In a camera head's pan and tilt drives, this part holds a worm beside its wheel and must let a fitter set the backlash to hundredths of a millimetre, now and again after wear. Taken from the middle of the worm's axis, the wheel's axis is 37 mm away at right angles, its rim 31.1 mm in radius and 10 mm wide; the mounting wall lies 22 mm below, with two 4 mm dowels standing out of it at ±8 mm along the worm and M4 screws coming through at ±17 mm. In the pan drive a boss, 23 mm in radius and 16 mm high, also stands on that wall round the wheel's axis. The worm runs in two bearings of 8 × 19 × 6 mm, kept in by a motor plate with four M3 screws on a 19 mm square at one end, and a flat sensor with two M2 screws 20 mm apart sits 9 mm toward the wheel. The wheel's torque peaks at 8 N m; 200 a year.

Both bearings must be in line, so the bracket is one milled block of 6061-T6, 60 × 26 × 35 mm, with a 44 mm gap between two 8 mm cheeks. The wheel's rim is 39.5 mm wide where it enters, so it clears both. The block's front stands 24 mm from the wheel's axis, 1 mm clear of the pan drive's boss, and still 0.5 mm clear when it is slid fully in. The 19 mm seats are bored in one pass from the motor's end, and a 1.5 mm shoulder stops the far bearing.

The holes for dowels and screws are slots, 1 mm longer than wide, toward the wheel. The dowels guide the slide. Two M3 set screws from the back bear on them and set the backlash finely, and the M4 screws then clamp. Their nuts lie in grooves open at the back, which hold them by their flats.

At 8 N m the worm is pushed along its axis with 8 / 0.030 = 267 N. Acting 14 mm above the base, that bends a cheek to 13 MPa.

CAD program (CadQuery, mm):

```python
"""Worm bracket. Its origin lies on the worm's axis."""

import cadquery as cq

PITCH = {2: 0.4, 3: 0.5, 4: 0.7, 5: 0.8, 6: 1, 8: 1.25, 12: 1.75, 25: 1.5}  # ISO 261 threads
CLEAR = {2: 2.4, 3: 3.4, 4: 4.5, 5: 5.5, 6: 6.6, 8: 9}  # ISO 273 medium clearance holes
LEAD_IN = 0.5
WORM_BEARING = (8, 19, 6)
GEAR_RISE = 22
WORM_CENTRES = 37
BRACKET, BRACKET_GAP, BRACKET_BASE, BRACKET_SCREWS = (60, 26, 35), 44, 8, (-17, 17)
DOWEL, BRACKET_DOWELS, BRACKET_SLIDE = (4, 20), (-8, 8), 1  # the bracket slides on them toward the wheel, as far as two set screws let it
NUT_TRAP_W, NUT_TRAP_DEEP, NUT_TRAP_END = 7.2, 2, -2.5  # a groove, open at the bracket's back, holds each M4 nut by its flats
PLATE_SCREWS = [(x, y) for x in (-9.5, 9.5) for y in (-9.5, 9.5)]
HOME_R = 28
HOME_SCREWS = [(-10, 0), (10, 0)]
UP = (True, True, False)


def moved(spots, by):
    return [(x + by[0], y + by[1]) for x, y in spots]


def holes(body, plane, spots, diameter, depth):
    """Holes from a plane down into the piece."""
    return body.copyWorkplane(cq.Workplane(plane)).pushPoints(spots).hole(diameter, depth)


def seats(body, plane, spots, diameter, depth, lead_in=LEAD_IN):
    """Holes with a chamfered mouth."""
    return (
        body.copyWorkplane(cq.Workplane(plane))
        .pushPoints(spots)
        .cskHole(diameter, diameter + 2 * lead_in, 90, depth)
    )


def tapped(body, plane, spots, size, depth):
    """Blind threads, with the tap drill's hole beyond them."""
    body = holes(body, plane, spots, size, depth)
    return holes(body, plane, spots, round(size - PITCH[size], 1), depth + 2.5 * PITCH[size])


def top(z):
    return cq.Plane((0, 0, z), (1, 0, 0), (0, 0, 1))


def under(z):
    return cq.Plane((0, 0, z), (1, 0, 0), (0, 0, -1))


BRACKET_BACK = cq.Plane((0, BRACKET[1] / 2, BRACKET_BASE / 2 - GEAR_RISE), (1, 0, 0), (0, 1, 0))

end = cq.Plane((-BRACKET[0] / 2, 0, 0), (0, -1, 0), (-1, 0, 0))
floor = top(BRACKET_BASE - GEAR_RISE)

bracket = (
    cq.Workplane(top(-GEAR_RISE))
    .box(*BRACKET, centered=UP)
    .cut(cq.Workplane(floor).box(BRACKET_GAP, BRACKET[1], BRACKET[2], centered=UP))
)
bracket = seats(bracket, end, [(0, 0)], WORM_BEARING[1], BRACKET[0] - 1.5)
bracket = holes(bracket, end, [(0, 0)], WORM_BEARING[1] - 3, BRACKET[0])
bracket = tapped(bracket, end, PLATE_SCREWS, 3, 6)
for spots, width in ((BRACKET_SCREWS, CLEAR[4]), (BRACKET_DOWELS, DOWEL[0] + 0.04)):
    bracket = (
        bracket.copyWorkplane(cq.Workplane(floor))
        .pushPoints([(x, 0) for x in spots])
        .slot2D(BRACKET_SLIDE + width, width, 90)
        .cutBlind(-BRACKET_BASE)
    )
bracket = (
    bracket.copyWorkplane(cq.Workplane(floor))
    .pushPoints([(x, NUT_TRAP_END + BRACKET[1] / 2) for x in BRACKET_SCREWS])
    .slot2D(BRACKET[1] + NUT_TRAP_W, NUT_TRAP_W, 90)
    .cutBlind(-NUT_TRAP_DEEP)
)
bracket = holes(bracket, BRACKET_BACK, [(x, 0) for x in BRACKET_DOWELS], 3, BRACKET[1] / 2)
bracket = holes(bracket, under(-GEAR_RISE), moved(HOME_SCREWS, (0, WORM_CENTRES - HOME_R)), 2, BRACKET_BASE)

result = bracket
```
